- Flexible ring between a woofer's cone and its frame. It guides the cone's edge and keeps air from passing.
- Datum: the speaker's axis, and the front face of the frame's rim.
- Frame: flat from 58.5 to 66.5 mm radius. Screw heads start at 66.7 mm.
- Cone: a flat lip from 47 to 50 mm radius, level with the frame's face at rest.
- Both are glued from the front.
- The cone moves 3 mm forward and back, from bass up to about 4 kHz.
- In front there are 15 mm to the grille's cloth; the space behind the gap belongs to the cone and the frame.
- Indoor air, up to 40 °C.
- Needed: 30,000 a year.

The ring has to give 3 mm each way without pulling tight. A half-round roll of 4 mm inner radius spans the gap. Its inside is π × 4 = 12.6 mm long, while the straight path at full travel is only √(8² + 3²) = 8.5 mm.

The roll bulges forward, where the room is: it stands 4.8 mm high, and at most 7.8 mm with the cone fully forward, out of 15 mm.

NBR rubber, 0.8 mm thick, is airtight and damps the cone's edge. It is pressed in a closed mould that parts at the glue lands, so the flash stays off the roll.

The inner land starts at 47 mm radius and covers nearly all of the cone's 3 mm lip. The outer one ends at 64 mm, which gives 5.5 mm of glue on the frame's flat and stays clear of the screw heads.

The model, in CadQuery:

```python
"""Surround, about the speaker's axis, with z pointing back.

z = 0 is the back of the frame's 0.8 mm rim; the rim's front face, the datum, lies at z = -0.8.
"""

import math

import cadquery as cq

BASKET_T = 0.8
CONE_R = 50
CONE_LIP = 3
SURROUND_T, ROLL_R, ROLL_START, SURROUND_R = 0.8, 4, 49.8, 64

land = -BASKET_T
roll_x = ROLL_START + ROLL_R
outer_r = ROLL_R + SURROUND_T
# half width of the roll's outer arc where it meets the front of the glue lands
outer_dx = math.sqrt(outer_r**2 - SURROUND_T**2)

surround = (
    cq.Workplane("XZ")
    .moveTo(CONE_R - CONE_LIP, land)
    .lineTo(ROLL_START, land)
    .threePointArc((roll_x, land - ROLL_R), (roll_x + ROLL_R, land))
    .lineTo(SURROUND_R, land)
    .lineTo(SURROUND_R, land - SURROUND_T)
    .lineTo(roll_x + outer_dx, land - SURROUND_T)
    .threePointArc((roll_x, land - outer_r), (roll_x - outer_dx, land - SURROUND_T))
    .lineTo(CONE_R - CONE_LIP, land - SURROUND_T)
    .close()
    .revolve(360, (0, 0, 0), (0, 1, 0))
)

result = surround
```
